Under a flat plate on a cart, a steering belt runs from a large pulley to a pinion. Fingers and grit must stay out. This cover shuts the pinion's side, y > 0; a separate guard shuts the rest. Datum: the pulley axis and the plate's underside, z downward, pinion at (0, 121.2).

- Belt: its back runs at R72.8 round the pulley and R15.5 round the pinion, down to z = 10.
- The pulley's flange turns at R73, z = 10 to 11.5.
- The plate has M3 threads at (±43, 88) and (0, 143.5), 4 mm deep.
- Screw heads stand under the plate: 9.5 across and 2.75 high at (±58, 59), 7.6 across and 2.2 high at (±72, 41.5) and on a 45 mm circle about the pinion.
- Steered parts pass below z = 13.
- No load but a touch. It comes off for belt checks.
- 80 a year, indoors.

Only 1.5 mm lies between the flange's lower face and the parts that pass below, so the cover is 12 mm deep and its floor only 1.5 mm thick. That leaves 0.5 mm under the belt. Round the pulley there is no floor at all: the turning flange closes the opening, with 1 mm of gap to the R74 inside wall.

The outline is a teardrop, R76 at the pulley and R54 round a centre at y = 94, with 2 mm walls. Three 9 mm bosses carry the screws. Their heads are sunk 5.5 mm from below, so nothing stands out toward the wheel. Notches 3.5 mm deep in the upper edge clear the four screw heads beside the pulley. They go right through the wall: alone, each would leave an opening 12 mm long and 3.5 mm high, which its screw head doesn't fill, so grit could reach the belt. So each notch is closed by a skin 1.5 mm thick, 16 mm long and 6 mm down from the upper edge: on the wall's outside at (±58, 59), 1 mm clear of the head, and on its inside at (±72, 41.5), 1.8 mm clear of the head and 1.7 mm of the belt.

It is printed in PA12 powder. A mould for 80 a year would cost far more than the covers, and the load asks for no metal.

CAD program (build123d, mm):

```python
"""Belt cover. Here z runs up from its lower face, and the plate's underside is z = 12."""

import math
from build123d import *

WIDTH, LENGTH = 590, 1090
RAIL = 30
OUTER_X = (WIDTH - RAIL) / 2
INNER_X = 164
END_Y = (LENGTH - RAIL) / 2
SEAM = 0.5
CLEAR = {3: 3.4, 4: 4.5, 5: 5.5, 6: 6.6, 8: 9}
TRACK_X, WHEEL_PITCH = (OUTER_X + INNER_X) / 2, 314
RING_BOLTS = [(x * (OUTER_X - TRACK_X), y * (END_Y - 1.5 * WHEEL_PITCH)) for x in (1, -1) for y in (1, -1)]
RING_SCREW_R = 83
RING_SCREW_ANGLES = (30, 150, 210, 330)
TIP_Y = 94
COVER_H, COVER_R, COVER_TIP_R, COVER_WALL, COVER_FLOOR = 12, 76, 54, 2, 1.5
COVER_SCREWS, COVER_BOSS, COVER_GRIP = ((43, 88), (-43, 88), (0, 143.5)), 9, 6.5
COVER_NOTCH = (18, 12, 3.5)
COVER_SKIN = (1.5, 16, 6)  # closes a notch: thickness, length along the wall, height
UP, DOWN = (Align.CENTER, Align.CENTER, Align.MIN), (Align.CENTER, Align.CENTER, Align.MAX)


def polar(r, angle):
    return r * math.cos(math.radians(angle)), r * math.sin(math.radians(angle))


def teardrop(r, tip_r, tip_y):
    """Two circles on the y axis and their common tangents."""
    slope = math.degrees(math.asin((r - tip_r) / tip_y))
    (x0, y0), (x1, y1) = polar(r, slope), polar(tip_r, slope)
    with BuildSketch() as sketch:
        with BuildLine():
            ThreePointArc((-x0, y0), (0, -r), (x0, y0))
            Line((x0, y0), (x1, y1 + tip_y))
            ThreePointArc((x1, y1 + tip_y), (0, tip_y + tip_r), (-x1, y1 + tip_y))
            Line((-x1, y1 + tip_y), (-x0, y0))
        make_face()
    return sketch.sketch


def skin_at(x, y, r):
    """Beside the notch at x, y, on the straight flank that lies r from the pulley's axis; its x points out of the cover."""
    slope = math.degrees(math.asin((COVER_R - COVER_TIP_R) / TIP_Y))
    (across, along), side = polar(1, slope), math.copysign(1, x)
    return Location((side * (r - y * along) / across, y, COVER_H), (0, 0, 90 - side * (90 - slope)))


RING_SCREWS = [polar(RING_SCREW_R, a) for a in RING_SCREW_ANGLES]

with BuildPart() as cover:
    extrude(teardrop(COVER_R, COVER_TIP_R, TIP_Y), amount=COVER_H)
    extrude(Pos(Z=COVER_FLOOR) * teardrop(COVER_R - COVER_WALL, COVER_TIP_R - COVER_WALL, TIP_Y), amount=COVER_H, mode=Mode.SUBTRACT)
    Cylinder(COVER_R - COVER_WALL, COVER_FLOOR, align=UP, mode=Mode.SUBTRACT)  # the pulley's flange closes it here
    with Locations(*COVER_SCREWS):
        Cylinder(COVER_BOSS / 2, COVER_H, align=UP)
        Cylinder(6.2 / 2, COVER_H - COVER_GRIP, align=UP, mode=Mode.SUBTRACT)
        Hole(CLEAR[3] / 2)
    with Locations(*[(x, y, COVER_H) for x, y in RING_BOLTS + RING_SCREWS if y > 0]):
        Box(*COVER_NOTCH, align=DOWN, mode=Mode.SUBTRACT)  # clears the screw heads under the plate
    with Locations(*[skin_at(x, y, r) for places, r in ((RING_BOLTS, COVER_R), (RING_SCREWS, COVER_R - COVER_WALL - COVER_SKIN[0])) for x, y in places if y > 0]):
        Box(*COVER_SKIN, align=(Align.MIN, Align.CENTER, Align.MAX))  # keeps grit out of the notches
    split(bisect_by=Plane.XZ.offset(-SEAM / 2), keep=Keep.BOTTOM)

result = cover.part
```
